A robot's head pans 45 degrees each way on a vertical spindle. This piece turns with the spindle, ends the movement just past that range and shows a sensor where straight ahead is.

From the spindle's axis: the spindle is 30 mm thick with a flat 12 mm from the axis, facing back. The piece sits on a belt pulley's end face, and a 34 mm spacer presses on it from above. The fixed stops are two screw heads, 10 mm across, at radius 43, 67.6 degrees to either side of straight ahead; they hang from 6 mm above the pulley's face down to it. An inductive sensor, 8 mm across, looks down at radius 43 straight ahead, its face 4 mm above the pulley's.

The drive can push with 1.3 N m at most. Annual need: 100.

An inductive sensor wants steel, and all the shape is in one plane, so this is a laser-cut disc of 3 mm S235, zinc plated. At 3 mm it leaves the sensor a gap of 1 mm and meets the stop heads over its full thickness.

The bore is D-shaped, 0.1 mm clear of the spindle and its flat all round, so the disc fits only one way round and can't slip. The body is 42 mm across, wider than the spacer that clamps it.

One finger points straight ahead to radius 47, which covers the sensor completely. Its width sets the stop angle: at 16 mm, half of it plus half a screw head is 13 mm, and at radius 43 that is 17.6 degrees. The finger therefore lands at 67.6 - 17.6 = 50 degrees, 5 past the range.

The screw head meets the finger's side 43 x cos 17.6 = 41 mm out. At the stop it takes 1.3/0.041 = 32 N, only about 5 MPa at its root.

CAD program (FreeCAD, mm):

```python
"""Stop disc."""

import FreeCAD as App
import Part
from FreeCAD import Vector

NECK_BEARING = (30, 42, 7)
SPINDLE_FLAT = 12
DISC_T = 3
FINGER_R = 47
FINGER_W = 16

finger = Part.makeBox(FINGER_R, FINGER_W, DISC_T, Vector(-FINGER_R, -FINGER_W / 2, 0))
tip_edges = [
    e for e in finger.Edges
    if abs(e.CenterOfMass.x + FINGER_R) < 1e-6 and abs(e.CenterOfMass.z - DISC_T / 2) < 1e-6
]
finger = finger.makeFillet(2, tip_edges)

disc = Part.makeCylinder(21, DISC_T).fuse(finger).removeSplitter()

bore = Part.makeCylinder(NECK_BEARING[0] / 2 + 0.1, DISC_T)
flat = Part.makeBox(5, 30, DISC_T, Vector(SPINDLE_FLAT + 0.1, -15, 0))
disc = disc.cut(bore.cut(flat)).removeSplitter()

result = disc
Part.show(result)
```
